A talking robot hears visitors through six small holes in the top of its head. Sound from inside the head, or leaking from one hole to the next, would spoil its sense of direction. This part prevents both.

- Datum: the axis of the microphone array.
- Below: the array's flat top, 64 mm across, with six 2 mm ports evenly spaced on a radius of 26.
- Above: the head's plastic shell, with six 3 mm holes over those ports. It is slightly curved, and the gap is about 2.7 mm.
- The shell goes on last, from behind, and can't be adjusted, so its holes may sit up to 1 mm off.
- The part must stay with the array when the shell is removed.
- It bears no outside load. Dry indoor air.
- 100 a year.

The gap is uneven because the shell is curved, so the seal has to be soft. I cut it from 4 mm sheet of soft closed-cell EPDM foam, since open cells would let sound through. In a 2.7 mm gap it is squeezed by a third, enough to follow the curve without lifting the shell.

It is one ring, not six small washers: one piece to place, with the ports always in register. The outside matches the array's 64 mm, and a 36 mm hole in the middle leaves out foam that would only add force. Each port is 5.5 mm wide. Over a 3 mm shell hole that allows an error of 1.25 mm before foam covers any of it. At least 3.25 mm of foam remains between a port and the outer edge, and more toward the middle.

A laser cuts the outline and all holes in one pass, with no die to pay for. The ring is glued to the array. A shell pushed straight on from behind would rub across the foam and could drag it over the holes. So it is held 2 mm high until it is home, then lowered onto the ring.

The part in CadQuery (millimetres):

```python
"""Microphone gasket."""

import cadquery as cq

MIC_HOLES = (26, 6, 3)  # radius, number, diameter
MIC_GASKET = (5.5, 36, 4)  # ports, middle hole, thickness


def make_microphone_gasket():
    """Seals each microphone to its own hole in the crown, which squeezes it by a third."""
    return (
        cq.Workplane("XY")
        .circle(MIC_HOLES[0] + 6)
        .circle(MIC_GASKET[1] / 2)
        .polarArray(MIC_HOLES[0], 0, 360, MIC_HOLES[1])
        .circle(MIC_GASKET[0] / 2)
        .extrude(MIC_GASKET[2])
    )


result = make_microphone_gasket()
```
